Needed: one half of the 1,100 mm rod that runs above a robot's forearm and holds its gripper level.

1. The rod swings on a pin at each end. Measured from the face that this half's pin stands on, a 35 mm collar ends at 6 mm, a 30 mm shoulder at 9 mm, and a 25 mm journal at 38.5 mm.
2. The joint to the other half lies 550 mm from the pin, square to the rod. The other half follows this one's pattern; its screws enter from its own side.
3. Nothing stands in the straight line between the pins.
4. Force along the rod, both ways: 6 kN in normal ramps, up to 24 kN at the drives' peak.
5. No play at the pivot, grease kept in, dust and splashes kept out.
6. 300 a year, at low cost.

With a free line between the pins the rod is straight and carries pure pull and push. A shank 38 deep and 36 thick, with pockets 5 deep in both sides, has about 1,140 mm². At 24 kN that is 21 MPa.

Buckling matters more than stress. The full 1,100 mm rod would buckle at π² · 170,000 · 92,000 / 1,100² = 128 kN, about five times the load.

Sand-cast ductile iron gives eye, pocketed shank and flange in one piece, and only the eye and the joint face need machining. The eye is 44 wide with a 47 mm seat for two tapered roller bearings, which can be preloaded. A 7 mm lip behind them takes a seal, and four M3 threads at the mouth hold a cap.

The flange is 80 by 42. Four M8 threads, at 30 mm either side of the middle, take the other half's screws, and two 10 mm dowel holes keep the eyes parallel.

The part in build123d (millimetres):

```python
"""Upper rod tail.

The origin is the middle of the eye, on the pin's axis, and x runs along the rod to the joint.
The face that the pin stands on lies at z = 24, and the pin points down from it.
"""

import math
from collections import namedtuple
from build123d import *

FORE_L = 1100
DRAFT_ANGLE = 1.5
DRAFT = math.tan(math.radians(DRAFT_ANGLE))
EYE = "eye"  # marks a circle that an outline wraps round
LEAD = 0.5  # lead-in of seats and shaft ends
EDGE = 0.5
RING_FIT = 0.03  # N7 seats of bought rings; their journals, and the m6 dowels, are drawn at the nominal size
PITCH = {3: 0.5, 4: 0.7, 5: 0.8, 6: 1, 8: 1.25, 10: 1.5, 12: 1.75, 16: 2}
CLEAR = {3: 3.4, 4: 4.5, 5: 5.5, 6: 6.6, 8: 9, 10: 11, 12: 13.5, 16: 17.5}
DOWEL_D, DOWEL_L = 10, 24
SPOT = 2  # depth of a spot face in a cast surface


def polar(r, angle):
    return r * math.cos(math.radians(angle)), r * math.sin(math.radians(angle))


def circle_of(r, count, start=0.0):
    return [polar(r, start + 360 * k / count) for k in range(count)]


def corners_of(x, y):
    return [(sx * x, sy * y) for sy in (-1, 1) for sx in (-1, 1)]


def oblong(x0, y0, x1, y1, r):
    return [(x0, y0, r), (x1, y0, r), (x1, y1, r), (x0, y1, r)]


def slot(a, b, width):
    return [(*a, width / 2, EYE), (*b, width / 2, EYE)]


class Ring(namedtuple("Ring", "bore od width")):
    @property
    def seat(self):
        return self.od - RING_FIT


ROD_BEARING, ROD_SEAL = Ring(25, 47, 15), Ring(35, 42, 4)  # 32005
POCKET_H = 5
ROD_DOWEL_X = 11
ROD_HALF = 18
ROD_EYE_R = 33
EYE_HALF = 22
EYE_LIP = 7
ROD_SCREWS = circle_of(27.7, 4, 20)
ROD_FLANGE_T = 14
ROD_FLANGE_HALF = 21
ROD_EAR = 20
Rod = namedtuple("Rod", "length offset flange outline pockets")
UPPER_ROD = Rod(FORE_L / 2, 0, 40, [(0, 0, 30, EYE), (50, -19, 60), (545, -19, 2), (545, 19, 2), (50, 19, 60)],
                [slot((70, 0), (235, 0), 23), slot((309, 0), (482, 0), 23)])


def outline(corners, z=0.0, inset=0.0):
    """A face at height z, anticlockwise round corners (x, y, radius) and eyes (x, y, radius, EYE)."""
    sides = []
    for a, b in zip(corners, [*corners[1:], corners[0]]):
        ra, rb = (c[2] if EYE in c else 0 for c in (a, b))
        out = math.atan2(b[1] - a[1], b[0] - a[0]) - math.acos((ra - rb) / math.dist(a[:2], b[:2]))
        sides.append(Vector(math.cos(out), math.sin(out)))
    arcs = []
    for corner, before, after in zip(corners, [sides[-1], *sides], sides):
        turn, centre = math.atan2(before.cross(after).Z, before.dot(after)), Vector(*corner[:2], z)
        if EYE in corner:
            r, turn = corner[2] - inset, turn % math.tau
        else:
            r = max(corner[2] - inset, 1) if turn > 0 else -corner[2] - inset
            centre -= (before + after) * ((r + inset) / (1 + before.dot(after)))
        arcs.append([centre + way * r for way in (before, before.rotate(Axis.Z, math.degrees(turn) / 2), after)])
    edges = []
    for arc, following in zip(arcs, [*arcs[1:], arcs[0]]):
        edges += [Edge.make_three_point_arc(*arc), Edge.make_line(arc[2], following[0])]
    return Face(Wire(edges))


def drafted(corners, heights, widest=0.0, edge=0.0, inset=0.0, draft=DRAFT):
    """A cast body between two heights that narrows away from its widest plane, with rounded outer edges."""
    levels = sorted({*heights, *([widest] if min(heights) < widest < max(heights) else [])})
    body = Solid.make_loft([outline(corners, z, inset + draft * abs(z - widest)).outer_wire() for z in levels], ruled=True)
    if edge:
        body = body.fillet(edge, [e for z in heights if z != widest for e in body.edges().filter_by_position(Axis.Z, z - 0.01, z + 0.01)])
    return body


def slab(corners, half, edge=0.0, inset=0.0):
    return drafted(corners, (-half, half), edge=edge, inset=inset)


def recess(corners, face, depth):
    """A cast pocket with sloping sides in the face at that height."""
    out = math.copysign(1, face)
    return drafted(corners, (face + out, face - out * depth), widest=face + out, edge=3, draft=0.25)


def broken(profile):
    """A profile of (r, z) or (r, z, chamfer) as plain points."""
    points = []
    for k, (r, z, *size) in enumerate(profile):
        for other in (profile[k - 1], profile[(k + 1) % len(profile)]) if size else ():
            share = size[0] / math.dist((r, z), other[:2])
            points.append((r + (other[0] - r) * share, z + (other[1] - z) * share))
        points += [] if size else [(r, z)]
    return points


def half_section(profile):
    return Face(Wire.make_polygon([(r, 0, z) for r, z in broken(profile)]))


def spun(profile):
    return Solid.revolve(half_section(profile), 360, Axis.Z)


def boss(at, r, low, high, widest=0.0):
    """A round cast boss of radius r at its narrowest end."""
    levels = sorted({low, high, *([widest] if low < widest < high else [])})
    far = max(abs(z - widest) for z in levels)
    return Pos(*at) * spun([(0, low), *((r + DRAFT * (far - abs(z - widest)), z) for z in levels), (0, high)])


def faced_boss(at, r, low, high, stock, widest=0.0):
    """The same, with stock on the ends that are machined."""
    return boss(at, r - DRAFT * stock, low - stock * (low < widest), high + stock * (high > widest), widest)


def places(face, points):
    return [face * Pos(*p) for p in points]


def top(z, at=(0, 0)):
    return Pos(*at, z)


def under(z, at=(0, 0)):
    return Pos(*at, z) * Rot(180, 0, 0)


def cut(tool, *where):
    with Locations(*where):
        add(tool, mode=Mode.SUBTRACT)


def hole(d, depth):
    return spun([(0, 0), (d / 2, 0), (d / 2, -depth), (0, -depth)])


def tapped(d, depth):
    """A blind thread, with its core hole three pitches deeper."""
    core, end = (d - PITCH[d]) / 2, -depth - 3 * PITCH[d]
    return spun([(0, 0), (d / 2, 0), (d / 2, -depth), (core, -depth), (core, end), (0, end - core * math.tan(math.radians(20)))])


def seat(*steps):
    """A stepped bore of (diameter, depth) with a lead-in at its mouth."""
    profile, z = [(0, 0), (steps[0][0] / 2 + LEAD, 0)], -LEAD
    for d, depth in steps:
        profile, z = [*profile, (d / 2, z), (d / 2, -depth)], -depth
    return spun([*profile, (0, z)])


def rim_chamfer(r):
    """Breaks the edge of a round machined face."""
    return spun([(r - EDGE, 0), (r + EDGE, 0), (r + EDGE, -2 * EDGE)])


def edges_round(part, place):
    """The edges round the flat faces that lie level with that place."""
    level = Plane(place)
    return [edge for face in part.faces().filter_by(level) if level.contains(face.center(), 1e-3) for edge in face.outer_wire().edges()]


def dowel_hole(depth=DOWEL_L / 2 + 1):
    """A blind reamed hole, with the drilled hole that runs on under it."""
    r = DOWEL_D / 2
    return spun([(0, 0), (r + LEAD, 0), (r, -LEAD), (r, -depth), (r - 0.15, -depth), (r - 0.15, -depth - 2), (0, -depth - 2 - (r - 0.15) * math.tan(math.radians(20)))])


def pair(x):
    return [(-x, 0), (x, 0)]


def rod_joint(rod):
    """The flange face in the middle of a rod."""
    return Location(Plane((rod.length, rod.offset, 0), x_dir=(0, 1, 0), z_dir=(1, 0, 0)))


def rod_bolts(rod):
    return corners_of(rod.flange - 10, 10)


def rod_skin(rod, stock=0.0):
    with BuildPart() as skin:
        add(slab(rod.outline, ROD_HALF, 1.5))
        add([recess(pocket, side * ROD_HALF, POCKET_H) for pocket in rod.pockets for side in (-1, 1)], mode=Mode.SUBTRACT)
        add(faced_boss((0, 0), ROD_EYE_R, -EYE_HALF, EYE_HALF, stock))
        add(slab(oblong(rod.length - ROD_FLANGE_T - SPOT - 0.5, rod.offset - rod.flange, rod.length + 3, rod.offset + rod.flange, 2.5), ROD_FLANGE_HALF))
        if not stock:
            split(bisect_by=Plane(rod_joint(rod)), keep=Keep.BOTTOM)
    return skin.part


rod = UPPER_ROD
mouth = under(-EYE_HALF)
threaded = True

with BuildPart() as half:
    add(rod_skin(rod))
    chamfer(edges_round(half, rod_joint(rod)), EDGE)
    cut(rim_chamfer(ROD_EYE_R), top(EYE_HALF), under(-EYE_HALF))
    cut(seat((ROD_BEARING.seat, 2 * EYE_HALF - EYE_LIP), (ROD_SEAL.seat, 2 * EYE_HALF)), mouth)
    cut(seat((ROD_SEAL.seat, EYE_LIP)), mouth * under(-2 * EYE_HALF))
    cut(tapped(3, 10), *places(mouth, ROD_SCREWS))
    cut(dowel_hole(), *places(rod_joint(rod), pair(ROD_DOWEL_X)))
    cut(hole(8 if threaded else CLEAR[8], ROD_FLANGE_T + 2 * SPOT), *places(rod_joint(rod), rod_bolts(rod)))
    if not threaded:
        with Locations(*places(rod_joint(rod) * top(-ROD_FLANGE_T - SPOT), pair(ROD_EAR + rod.flange / 2))):  # seats of the screw heads
            Box(rod.flange, 3 * ROD_FLANGE_HALF, 2 * SPOT, mode=Mode.SUBTRACT)
        chamfer([edge for edge in edges_round(half, rod_joint(rod) * top(-ROD_FLANGE_T)) if abs(edge.center().Y - rod.offset) > ROD_EAR + 1], EDGE)

result = half.part
```
